- Carries the servo that pans a robot's sensor head. One a year.
- Datum: the pan axis, with distances ahead of or behind it.
- Servo: case 40.4 x 20 mm, its middle 10.1 mm ahead, hanging through the shelf. Ear holes are 5 mm each side of the centre line, 14.65 mm behind and 34.85 mm ahead. A lead leaves the case's rear end.
- Support: only the top edge of a 5 mm bulkhead, centred 14.65 mm behind, with M3 threads 5 mm each side of the centre line.
- Room: two other servos leave a gap 32 mm wide.
- Load: 80 g in all, its centre at most 30 mm ahead; the servo stalls at 0.4 N m.

The rear ear holes fall exactly over the bulkhead's threads, so two screws can hold servo and shelf together and the shelf needs no fixing of its own. It is therefore a flat plate, laser-cut from 3 mm 6061-T6 with no bends.

The window is 40.9 x 20.5 mm, 0.5 mm over the case each way. A notch 5 mm wide at its rear end lets the lead through as the servo is lowered in.

An outside width of 28 mm leaves 2 mm to the servo on each side and gives two rails of 3.75 mm. They carry the head as a cantilever: 0.8 N x 42 mm over 11 mm³ is about 3 MPa, so strength is no issue.

The plate is 58.9 mm long, which puts 3.1 mm of metal beyond the 3.2 mm holes at each end. The front pair is open below for nuts.

The model, in CadQuery:

```python
"""Head shelf. Lies on the bulkhead's top edge and carries the pan servo."""

import cadquery as cq

SIDES = (1, -1)  # the robot's left is +x, its head is toward -y
M3_CLOSE = 3.2


class STANDARD:  # mounted hard, without grommets: flange screws clamp the bare ears
    length, width = 40.4, 20
    pitch, rows = 49.5, (-5, 5)
    axis = 10.1


SERVO_PLAY = 0.5
WINDOW_L, WINDOW_W = STANDARD.length + SERVO_PLAY, STANDARD.width + SERVO_PLAY
LEAD_NOTCH = (2, 5)  # at a window's output end, lets the lead through with the case
CASE_OFFSET = STANDARD.length / 2 - STANDARD.axis  # output to the case's middle
HEAD_SHELF_T, HEAD_SHELF_HALF, HEAD_SHELF_END = 3, 14, 4.7


def servo_window(plate, middle, turn):
    """Cuts a standard servo's window; its output lies turn degrees from +x."""
    notch = (
        cq.Workplane("XY")
        .center(WINDOW_L / 2, 0)
        .rect(2 * LEAD_NOTCH[0], LEAD_NOTCH[1])
        .extrude(HEAD_SHELF_T)
        .edges("|Z")
        .fillet(1)
    )
    window = cq.Workplane("XY").rect(WINDOW_L, WINDOW_W).extrude(HEAD_SHELF_T).union(notch)
    return plate.cut(window.rotate((0, 0, 0), (0, 0, 1), turn).translate((*middle, 0)))


PAN_EARS = [(x, -CASE_OFFSET + end * STANDARD.pitch / 2) for end in SIDES for x in STANDARD.rows]  # rear pair, front pair


rear, front = PAN_EARS[0][1] + HEAD_SHELF_END, PAN_EARS[2][1] - HEAD_SHELF_END
shelf = (
    cq.Workplane("XY")
    .center(0, (rear + front) / 2)
    .rect(2 * HEAD_SHELF_HALF, rear - front)
    .extrude(HEAD_SHELF_T)
    .edges("|Z")
    .fillet(2)
    .faces(">Z")
    .workplane(origin=(0, 0, 0))
    .pushPoints(PAN_EARS)
    .hole(M3_CLOSE)
)

result = servo_window(shelf, (0, -CASE_OFFSET), 90)
```
